The small rear wheel of a robotic mower needs an axle.

- Fork: two plastic legs, each 3.5 mm thick, with 8.1 mm holes in line. Their outer faces are 50.9 mm apart at the holes, and spread by 1° a side toward the ground.
- Wheel: two 608 ball bearings (8 mm bore, 7 wide), their middles 16.5 mm either side of the centre, with a washer between each bearing and its leg.
- Load: 103 N, when the whole mower is set down on this wheel. Otherwise about 27 N, rolling slowly for hours.
- It must not wander out sideways. It must come out for cleaning with simple tools, and go back in by hand.
- Mud, wet grass and fertiliser; it is never oiled.
- Quantity: 30,000 a year.

The bearings set the diameter, and strength comes free with it. Half of 103 N acts 7.2 mm inside each leg, so the axle bends with 371 Nmm. On 8 mm that is under 8 MPa. The choice is really about how to hold it and how to make it.

I head it from 304 stainless wire in one blow. A head 12 mm across and 2.5 high stops it at one leg, and a rolled groove for a standard E-clip stops it at the other. Pull the clip, and the axle slides out.

The shank is 7.96 mm, so it passes through both bearings by hand. From the head to the groove it is 51.5 mm, against 50.9 over the legs. The legs spread downward, so the lower edges of the head and the 14 mm clip take up 0.2 of that 0.6. The 0.4 of play left keeps head and clip from squeezing the fork onto the wheel.

The groove is 7 mm across and 1 wide. About 2 mm of shank stays beyond it to back the clip, and the end is chamfered by 0.5 to find the holes.

The part in FreeCAD (millimetres):

```python
"""Caster axle."""

import FreeCAD as App
import Part
from FreeCAD import Vector

AXLE_GROOVE = (7, 1)
AXLE_D, AXLE_HALF, AXLE_HEAD = 8, 25.7, (12, 2.5)


def clip_groove(z, d, width):
    return Part.makeCylinder(d / 2, width, Vector(0, 0, z))


def make_caster_axle():
    (d, t), r, groove = AXLE_HEAD, AXLE_D / 2 - 0.02, AXLE_HALF + 0.1
    groove_top = groove + AXLE_GROOVE[1]

    head = Part.makeCylinder(d / 2, t, Vector(0, 0, -AXLE_HALF - t))
    rim = [e for e in head.Edges if abs(e.CenterOfMass.z + AXLE_HALF + t) < 0.01]
    head = head.makeFillet(0.5, rim)

    shaft = Part.makeCylinder(r, AXLE_HALF + groove, Vector(0, 0, -AXLE_HALF))
    neck = clip_groove(groove, *AXLE_GROOVE)
    tip = Part.makeCylinder(r, groove + 2.5 - groove_top, Vector(0, 0, groove_top))
    lead_in = Part.makeCone(r, r - 0.5, 0.5, Vector(0, 0, groove + 2.5))

    return head.multiFuse([shaft, neck, tip, lead_in]).removeSplitter()


result = make_caster_axle()
Part.show(result)
```
